The housing of a food-cutting motor is washed every night and opened only for service. Its end cover needs a seal.

Datum: x = 0 in the middle, z = 0 at the level of the arm's axis.
- Cover: flat sheet, x = −42 to 42, z = −32 to 63. Corner radii are 5 mm at lower left, 2 mm at lower right and 3 mm above.
- Opening in the flat frame behind it: a 62 mm circle centred at z = 12.25, carried straight up to z = 52 with 10 mm corners.
- Four M3 screws at (±34, 55.5) and (±24, −23), set with thread locker. Their tapped holes go right through the 3 mm frame into the housing.
- The screws press on 1.5 mm stainless sheet, so a small squeeze must be enough.
- Warm water, detergent and meat fat. The motor must pass the opening with the seal in place.
- Yearly quantity: 150.

A soft flat seal suits a thin cover that only four screws hold. I choose soft closed-cell sponge sheet of food-grade silicone, 1.5 mm thick, to be squeezed to 1.25 mm. That is a sixth, enough to close the small waves of flat sheet. The screws are turned in evenly to that gap and no further.

Solid silicone would be too stiff. Even at 1.5 MPa, a soft grade, a sixth of squeeze presses with 0.25 MPa, or 2.75 N on each millimetre along an 11 mm land. The side screws stand 78.5 mm apart, and between them half the cover's width, 42 x 1.5 mm, would bow by 0.58 mm: more than the whole squeeze. The sponge presses with about 0.03 MPa and bows the cover by 0.07 mm, so 0.18 mm of squeeze is left midway.

The outline follows the cover, so no ledge is left to collect fat. Cutting opens cells in the sponge's outer edge, and these would hold fat, so that edge gets a thin coat of food-grade silicone sealant, which cures before the seal is fitted. The inside follows the frame's opening, so the motor passes freely. This leaves a land of 11 mm at the sides and top and 13 mm below.

The screw holes are 3.4 mm, and at least 7 mm of unbroken rubber lies between each hole and the opening. Water that creeps in along a screw's shank is kept from the opening by this rubber, but it could follow the thread through the frame. The thread locker closes that way, so it is renewed each time the cover has been off.

A laser cuts it straight from sheet; 150 a year do not call for a punching die.

The part in CadQuery (millimetres):

```python
"""End gasket."""

from math import cos, radians, sin
import cadquery as cq

CLEAR = {3: 3.4, 4: 4.5, 5: 5.5, 6: 6.6, 8: 9.0}  # ISO 273 clearance holes
HEAD_TILT = 14
KNIFE_Z = 46  # height of the motor's axis over the arm's, square to the motor, which is tilted by HEAD_TILT
BOX_W = 84
BOX_END = 142.5
END_FRAME_T, END_Z0, END_Z1, END_BORE, END_LINTEL = 3, -32, 63, 62, 52
END_SCREWS = [(-34, 55.5), (34, 55.5), (-24, -23), (24, -23)]
GASKET_T = 1.5


def end_opening(depth):
    """The motor and its plug go in through it."""
    axis = (KNIFE_Z - (BOX_END - END_FRAME_T / 2) * sin(radians(HEAD_TILT))) / cos(radians(HEAD_TILT))
    r, corner = END_BORE / 2, 10
    return (
        cq.Workplane("XZ")
        .moveTo(-r, axis)
        .threePointArc((0, axis - r), (r, axis))
        .lineTo(r, END_LINTEL - corner)
        .tangentArcPoint((-corner, corner))
        .lineTo(-r + corner, END_LINTEL)
        .tangentArcPoint((-corner, -corner))
        .close()
        .extrude(depth)
    )


gasket = (
    cq.Workplane("XZ")
    .center(0, (END_Z0 + END_Z1) / 2)
    .rect(BOX_W, END_Z1 - END_Z0)
    .extrude(GASKET_T)
    .edges("|Y and <X and <Z").fillet(5)
    .edges("|Y and >X and <Z").fillet(2)
    .edges("|Y and >Z").fillet(3)
    .cut(end_opening(GASKET_T))
    .cut(cq.Workplane("XZ").pushPoints(END_SCREWS).circle(CLEAR[3] / 2).extrude(GASKET_T))
)

result = gasket
```
